- Stops gas and acid mist from leaking past the thread of a battery's vent plug. Datum: top face of the neck.
- Neck: 36.7 mm across at the top, with an M30 thread whose mouth is chamfered to 31.6 mm.
- Plug: flat face 37 mm across above an M30 male thread. It is screwed down by hand.
- The gasket should stay on the plug when it is taken out.
- Gas pressure is tiny, under 100 Pa, but sulphuric acid mist is always present.
- The plug comes out for washing over a 15-year life.
- 20,000 a year.

Two flat faces and almost no pressure call for nothing more than a flat ring, die-cut from sheet. EPDM withstands the acid and recovers after being squeezed.

The ring is 3 mm thick and is meant to be tightened to 2.5 mm, a 17% squeeze. That takes up small errors in two moulded faces at hand torque.

Its 29.2 mm bore is smaller than the 30 mm thread, so it has to be stretched on and does not fall off. The outside is cut to 36.5 mm. Stretched over the thread it grows to about 37.2 mm, and the squeeze bulges it a little further, so it stands slightly proud of the 36.7 mm neck, which does no harm. Between the thread's chamfer and the neck's edge, 2.5 mm of width does the sealing. The web is 3.65 mm wide, more than the thickness, so it cuts cleanly.

The model, in OpenSCAD:

```openscad
// Vent gasket.

$fn = 96;

GASKET_D = 36.5;
GASKET_T = 3;
GASKET_BORE = 29.2;  // stretched over the thread, so that it stays on the plug
eps = 0.01;

difference() {
    cylinder(d = GASKET_D, h = GASKET_T);
    translate([0, 0, -eps])
        cylinder(d = GASKET_BORE, h = GASKET_T + 2 * eps);
}
```
